When a bottle's cover shuts, one removable part has to close both the spout and the air vent against 0.2 bar and drinks at 80 °C. From the plane of the spout's lip, which has a mean diameter of 19.7 mm, the vent's 3.4 mm lip lies 7.5 mm lower and 17 mm behind the spout's axis. The cover offers a backing ring from 13.6 to 16.6 mm diameter at 3 mm above the plane, a 6 mm peg with a small bead rising from inside that ring, and over the vent a stud, 2.3 mm at its tip, that ends 4.3 mm below the plane. Users pull the part off for washing; 200,000 a year are needed.

Two sealing points on one washable part call for a single piece of silicone, 40 Shore A, compression moulded.

The pad is 24.4 mm across and 4 mm thick. It bears on the backing ring, so the spout's lip presses 1 mm into it. The ring lies inside the lip, so the pad's edge bends as well as compresses, which keeps the closing force low. Pressure pushes up with about π × 9.85² × 0.02 = 6.1 N, which the seal's force must exceed.

A stem with a 5 mm bore stretches over the 6 mm peg and its bead. It holds without a fastener and pulls off by hand.

A tail 1.5 mm thick leads back to the vent plug, so the small plug can't get lost. The stud backs the plug with 4 mm of rubber below its tip, and the vent's lip squeezes that by 0.8 mm, or 20%.

The part in FreeCAD (millimetres):

```python
"""Spout seal, unsqueezed.

z = 0 is the pad's underside, 1 mm below the plane of the spout's lip; +Y points back to the vent.
SPOUT_Z, VENT_Z and STUD_Z are heights above the lid's lower edge.
"""

import FreeCAD as App
import Part
from FreeCAD import Vector

SPOUT_Z = 35.3
VENT_Y = 17
VENT_Z = 27.8
SEAL_R, SEAL_T, SEAL_SQUEEZE = 12.2, 4, 1  # 40 Shore A
STEM_R = 5.2
STEM_BORE = 2.5
STEM_H = 4.5
PLUG_D, PLUG_SQUEEZE, TAIL_T, STUD_D, STUD_Z = 5, 0.8, 1.5, 2.4, 31  # the seal's tail carries the vent's plug, on a stud of the cover
SEAL_Z = SPOUT_Z - SEAL_SQUEEZE

tip_z = VENT_Z - PLUG_SQUEEZE - SEAL_Z
pad = Part.makeCylinder(SEAL_R, SEAL_T)
stem = Part.makeCylinder(STEM_R, STEM_H, Vector(0, 0, SEAL_T))
bore = Part.makeCylinder(STEM_BORE, STEM_H, Vector(0, 0, SEAL_T))
seal = pad.fuse(stem.cut(bore)).removeSplitter()
seal = seal.makeFillet(0.5, [e for e in seal.Edges if isinstance(e.Curve, Part.Circle)])

# Tail and vent plug
r = PLUG_D / 2
a, b = Vector(r, 0, 0), Vector(r, VENT_Y, 0)
c, d = Vector(-r, VENT_Y, 0), Vector(-r, 0, 0)
outline = Part.Wire([
    Part.LineSegment(a, b).toShape(),
    Part.Arc(b, Vector(0, VENT_Y + r, 0), c).toShape(),
    Part.LineSegment(c, d).toShape(),
    Part.LineSegment(d, a).toShape(),
])
tail = Part.Face(outline).extrude(Vector(0, 0, TAIL_T))

plug = Part.makeCone(PLUG_D / 2 - 0.2, PLUG_D / 2, -tip_z, Vector(0, VENT_Y, tip_z))
plug = plug.makeFillet(0.5, [e for e in plug.Edges if abs(e.CenterOfMass.z - tip_z) < 1e-4])

stud_hole = Part.makeCylinder(
    STUD_D / 2 - 0.15, SEAL_Z - STUD_Z + TAIL_T, Vector(0, VENT_Y, STUD_Z - SEAL_Z)
)

result = seal.fuse(tail).fuse(plug).cut(stud_hole).removeSplitter()
Part.show(result)
```
